A robot joint's motor shaft, turning at up to 3,030 rpm. Wires pass through it in a slowly turning sleeve, up to 18.8 mm across. Needed: 9,000 a year.

Stations along it, in mm from the gear end:
- 0 to 10: gear cam, bore 28, pressed on
- 28 to 37: ball bearing, bore 30, pushed on from the far end against a stop
- 47 to 74: motor rotor, bore 28, bonded
- 78.5 to 86: brake pack, bore 25, pressed together by 300 N; its two friction washers must turn with the shaft and have bores 23.1 across flats
- 86: retaining ring 25 × 1.2
- 89 to 95.3: encoder hub, bore 24, with an M2 set screw
- 96: circuit board, which must not be touched

Loads: 2.5 Nm from the motor, 1.8 Nm from the brake. Everything after the cam goes on from the far end.

Torque hardly matters: 2.5 Nm on a 28 mm tube with a 20 mm bore is under 1 MPa. The fits decide the shaft. Steel expands like the cam and the bearing ring, so their fits hold when the joint warms up. It is turned from 42CrMo4, and the seats are ground.

The 20 mm bore leaves at least 0.6 mm round the sleeve. A collar of 34 mm stops the cam on one side and the bearing on the other. From there the diameters fall toward the far end, 30, 28, 25, then 24, so each piece slides over the seats beyond its own. Behind the bearing's seat the shaft is relieved by 0.1 mm a side.

The step from 28 to 25 mm backs the brake pack. Two flats, 23 mm apart, run from there to the end. They drive the friction washers and give the encoder's set screw a flat to bear on. The wall is thinnest there, 1.5 mm, where only brake torque passes.

The part in build123d (millimetres):

```python
"""Large shaft. Its gear end lies at z = -64 and its far end at z = 31.3, so a station in the brief is z + 64.
The tables also hold sizes of the joint's other parts, which this shaft does not use."""

from math import acos, sin, tan
from types import SimpleNamespace as Sizes
from build123d import *

SLIP = 0.05
BOND = 0.02
PRESS = 0.02
K5 = 0.004
LEAD_IN = 0.5
LARGE = Sizes(
    name="Large", r=58, seam=-73, port=65, port_wall=9, band=13, rated=135, peak=150,
    gear_r=55, outer_ring=(-52, -32), brim=-28.7, spigot=2, shoulder=-24, web=8, bolt_r=51, bolt=(4, 35), holes=12, head_angle=2,
    ring_r=42.5, flex_r=31, teeth=(-64, -54), roller_r=43, roller=6, seal=4.5, track_r=45.7, gear_end=-77,
    front=(45, 58, 7), front_z=-73, rear=(30, 47, 9), rear_z=-36, bearings=("6809", "6906"), boss_r=28, preload_r=19.5,
    stator_r=42.5, rotor_r=25.5, stack=(-17, 10), turns=4, slots=18, poles=16, cup_wall=4, motor_leads=20, lead_pitch=2.1, lead_notch=11,
    bore_r=10, seat_r=14, collar_r=17, brake_r=12.5, flats=23, brake_z=14.5, shim_r=17.5, washer=1, star=2, star_r=36, hub_r=21, spoke=6, wave=3, clip=1.2, groove_r=11.95,
    code_r=12, code_hub=25, code_out=21, catch=(32, 270), plunger=5, nose=(8, 0.75), coil=(16, 18),
    bracket=4, bracket_r=48, bracket_screw=(4, 12), bracket_eye=4.5, bracket_rib=9, bracket_seat=12,
    posts=(45, 135, 225, 315), post_r=50.5, post_z=17, mid_post=8, top_posts=(15, 0, 0, 15), board_flat=42, plate_r=21, plate_hole=12, tab=13, tie_x=46, bundle=2, strands=3,
    sleeve_r=9.4, sleeve_wall=1.3, funnel=7, sleeve_hole=17.5, sleeve_slot=45, wear_wall=1.6,
    rim_z=35.5, lid_top=69.5, lid_tilt=5, crown=4, lid_wall=2.5, lid_screw=12, well_floor=5.5,
    plugs={"J1": (-33, -10, 0), "J2": (17, -35, 90), "J3": (-12, 33, 0), "J4": (33, -10, 90), "J5": (38, 14, 270), "J6": (0, -48, 180), "J7": (38, -21, 90), "J8": (-17, -35, 270)})
SMALL = Sizes(
    name="Small", r=38, seam=-49, port=50.7, port_wall=4, band=8, rated=14, peak=28,
    gear_r=35, outer_ring=(-36, -23), brim=-20.6, spigot=1.4, shoulder=-18, web=6, bolt_r=32, bolt=(3, 25), holes=8, head_angle=12,
    ring_r=25, flex_r=18, teeth=(-42, -36), roller_r=26.3, roller=3.5, seal=3.3, track_r=28.8, gear_end=-53,
    front=(20, 32, 7), front_z=-50, rear=(17, 26, 5), rear_z=-24.5, bearings=("6804", "6803"), boss_r=16, preload_r=10.2,
    stator_r=25, rotor_r=14, stack=(-11, 1), turns=4, slots=12, poles=10, cup_wall=3, motor_leads=25, lead_pitch=1.4, lead_notch=8,
    bore_r=5.25, seat_r=8, collar_r=9.5, brake_r=7, flats=12.5, brake_z=7.5, shim_r=10, washer=0.5, star=1.5, star_r=24, hub_r=13, spoke=4, wave=1.5, clip=1, groove_r=6.7,
    code_r=6.5, code_hub=14, code_out=11, catch=(21, 135), plunger=3.5, nose=(6, 0.5), coil=(12, 15),
    bracket=3, bracket_r=30, bracket_screw=(3, 10), bracket_eye=3.3, bracket_rib=7, bracket_seat=9,
    posts=(60, 180, 300), post_r=30.5, post_z=6, mid_post=15, top_posts=(8, 8, 8), board_flat=25, plate_r=13, plate_hole=8.5, tab=9, tie_x=30.5, bundle=1.5, strands=2,
    sleeve_r=4.85, sleeve_wall=1, funnel=3.5, sleeve_hole=9, sleeve_slot=70, wear_wall=1.1,
    rim_z=22.5, lid_top=56.5, lid_tilt=0, crown=4, lid_wall=2, lid_screw=6, well_floor=1.8,
    plugs={"J1": (-16, -15, 0), "J2": (-2.5, -19, 0), "J3": (4, 27, 0), "J4": (18.5, -6.5, 0), "J5": (21.5, 10, 270), "J6": (-7, 26, 180), "J7": (22, -15.5, 90)})
WALL = 3
WEAR_LIP = 1
LEAD_HOLE = -15
LOW_POST = 15
BOARD = 1.6
PLATE = 2
TAB = Sizes(width=7, waist=4, notch=3, head=3, corner=1)  # a cable tie of 2.5 lies in the waist, between the tab's shoulders and its head
CATCH_GAP = 0.7
BRAKE_SHIM = 0.5  # picked from 0.1 to 1 to set the brake's slip torque
BRACKET_SPREAD, BRACKET_GAP = 15, 0.5  # from the catch to its bracket's screws in degrees, and from the star to the bracket
CODE = Sizes(collar=3, wall=0.8, screw=4, gap=0.7, chip=2.5)  # motor encoder: hub, set screw, gap to the board, chip beside the magnet's rim
for j in (LARGE, SMALL):
    j.mouth = j.seam + j.band / 2 + WEAR_LIP
    j.star_z = j.brake_z + j.washer
    j.wave_z = j.star_z + j.star + j.washer
    j.clip_z = j.wave_z + j.wave + BRAKE_SHIM
    j.board_z = j.post_z + LOW_POST
    j.board_r = j.r - WALL - 0.6
    j.plate_z = j.board_z + BOARD + j.mid_post
    j.tie_z = j.plate_z + PLATE + j.tab - TAB.head - TAB.notch / 2
    j.lip_r = j.front[1] / 2 - 2.5
    j.stroke = CATCH_GAP + j.star + 0.3
    j.brim_r = j.bolt_r - j.bolt[0]
    j.code_ring = (j.code_hub + CODE.collar, j.board_z - CODE.gap)
    j.bracket_z = j.star_z + j.star + BRACKET_GAP
    j.bracket_angles = [j.catch[1] + side * BRACKET_SPREAD for side in (-1, 1)]
    j.bracket_depth = j.bracket_screw[1] - j.bracket + 3
    j.bolt_angles = [LEAD_HOLE + k * 360 / j.holes for k in range(1, j.holes)]
    j.bolt_depth = j.outer_ring[0] + j.bolt[1] - j.shoulder + 2.2


class Round(float):
    """As the third value of a profile's point it rounds that corner; a plain number chamfers it."""


def corners(points):
    """A closed profile as (start, middle of the arc or None, end) for each of its lines and arcs."""
    marks = []
    for before, point, after in zip([points[-1], *points], points, [*points[1:], points[0]]):
        at = Vector(point[:2])
        if len(point) == 2:
            marks.append((at, None))
            continue
        back, ahead = (Vector(before[:2]) - at).normalized(), (Vector(after[:2]) - at).normalized()
        half, size = acos(back.dot(ahead)) / 2, point[2]
        leg = size / tan(half) if isinstance(size, Round) else size
        middle = at + (back + ahead).normalized() * (size / sin(half) - size) if isinstance(size, Round) else None
        marks += [(at + back * leg, middle), (at + ahead * leg, None)]
    return [(a, middle, b) for (a, middle), (b, _) in zip(marks, [*marks[1:], marks[0]]) if (b - a).length > 1e-6]


def outline(points, plane=Plane.XY):
    return plane * Face(Wire([Edge.make_three_point_arc(a, m, b) if m else Edge.make_line(a, b) for a, m, b in corners(points)]))


def section(points):
    """Half the section of a round piece, from (radius, z) points."""
    return outline(points, Plane.XZ)


def level(z):
    return Plane.XY.offset(z)


def shaft_profile(j):
    cam, seat, rotor, code = j.seat_r + PRESS, j.rear[0] / 2 + K5, j.seat_r - BOND, j.code_r - BOND
    return [(j.bore_r, j.teeth[0], 0.3), (cam, j.teeth[0], LEAD_IN), (cam, j.teeth[1]), (j.collar_r, j.teeth[1], 0.3), (j.collar_r, j.rear_z, 0.2), (seat, j.rear_z),
            (seat, j.shoulder), (seat - 0.1, j.shoulder + 0.5), (seat - 0.1, j.stack[0]), (rotor, j.stack[0]), (rotor, j.brake_z, 0.3), (j.brake_r - SLIP, j.brake_z),
            (j.brake_r - SLIP, j.clip_z), (j.groove_r, j.clip_z), (j.groove_r, j.clip_z + j.clip + 0.05), (j.brake_r - SLIP, j.clip_z + j.clip + 0.05),
            (j.brake_r - SLIP, j.code_hub, 0.2), (code, j.code_hub), (code, j.code_ring[1], 0.3), (j.bore_r, j.code_ring[1], 0.3)]


L = LARGE
j = L

with BuildPart() as shaft:
    revolve(section(shaft_profile(j)))
    with BuildSketch(level(j.brake_z)):  # two flats drive the friction washers and the encoder's hub
        with GridLocations(j.flats + 4, 0, 2, 1):
            Rectangle(4, 2 * j.seat_r)
    extrude(amount=j.code_ring[1] - j.brake_z, mode=Mode.SUBTRACT)

result = shaft.part
```
